People lean on the front window of a kiosk. This part stands behind the glass at its foot and keeps it from being pushed inward. One stands each side of a central hatch.

Heights are from the steel deck, depths from the cabinet's front face, widths from its middle.

- The pane's back is at 8.5 deep and its lower edge 1 above the deck. That edge is straight from 125 to 378 out.
- The visible window begins 6 above the deck; the part itself may not rise above that.
- A hatch guide takes up the room as far as 137 out.
- The deck is 1.5 thick and can be drilled.
- Worst load: 300 N inward, all on one side.
- It must not chip the glass, and must come out when the pane is changed.
- Wet cleaning every day. 240 a year.

Only 5 mm of glass lies between the pane's lower edge and the visible window, so the bead must work in that strip. I make it exactly 6 mm high: its top is level with the window's edge, and it backs all 5 mm.

It runs from 140 to 380 out, which clears the guide by 3 mm and backs nearly all of the straight edge. Over that length 300 N presses with about 0.25 MPa. Acetal takes that easily, is softer than glass and doesn't mind washing. It is laser-cut from sheet, so the sheet's thickness is the height. Acetal sold as 6 mm is usually a few tenths thicker and would stand above the window's edge, so the sheet is planed to 6 mm, +0/-0.2, before it is cut.

Two 4.2 mm tapping screws, 180 mm apart, go down into the deck through 4.5 mm holes. Each takes 150 N sideways, or 24 MPa of bearing in the 1.5 mm steel. The bead is 20 mm deep, which puts the screws 10 mm behind the glass. The front corners are nearly square, to keep the contact long; the rear ones have a 5 mm radius.

The part in CadQuery (millimetres):

```python
"""Sill bead. Takes a push on the front pane, below the window's edge.
x = 0 is the bead's own middle, 260 out from the cabinet's; y is the depth from the cabinet's front face, and z = 0 is the deck's top"""

import cadquery as cq

SHEET = 1.5
DECK = 920
SILL = 926
GLASS = 6
TAPE = 1
BEAD_X = (140, 380)
BEAD_W = 20
BEAD_T = SILL - DECK
CLEAR = {2.5: 2.9, 3: 3.4, 4: 4.5, 5: 5.5, 6: 6.6, 8: 9}


def long(span):
    return span[1] - span[0]


def around(centre, size):
    return centre - size / 2, centre + size / 2


GLASS_BACK = SHEET + TAPE + GLASS
SILL_SCREWS = [(x, GLASS_BACK + BEAD_W / 2) for x in around(0, long(BEAD_X) - 60)]

result = (
    cq.Workplane("XY", origin=(0, GLASS_BACK, 0))
    .box(long(BEAD_X), BEAD_W, BEAD_T, centered=(True, False, False))
    .edges("|Z and >Y")
    .fillet(5)
    .edges("|Z and <Y")
    .fillet(1)
    .faces(">Z")
    .workplane(origin=(0, 0, 0))
    .pushPoints(SILL_SCREWS)
    .hole(CLEAR[4])
)
```
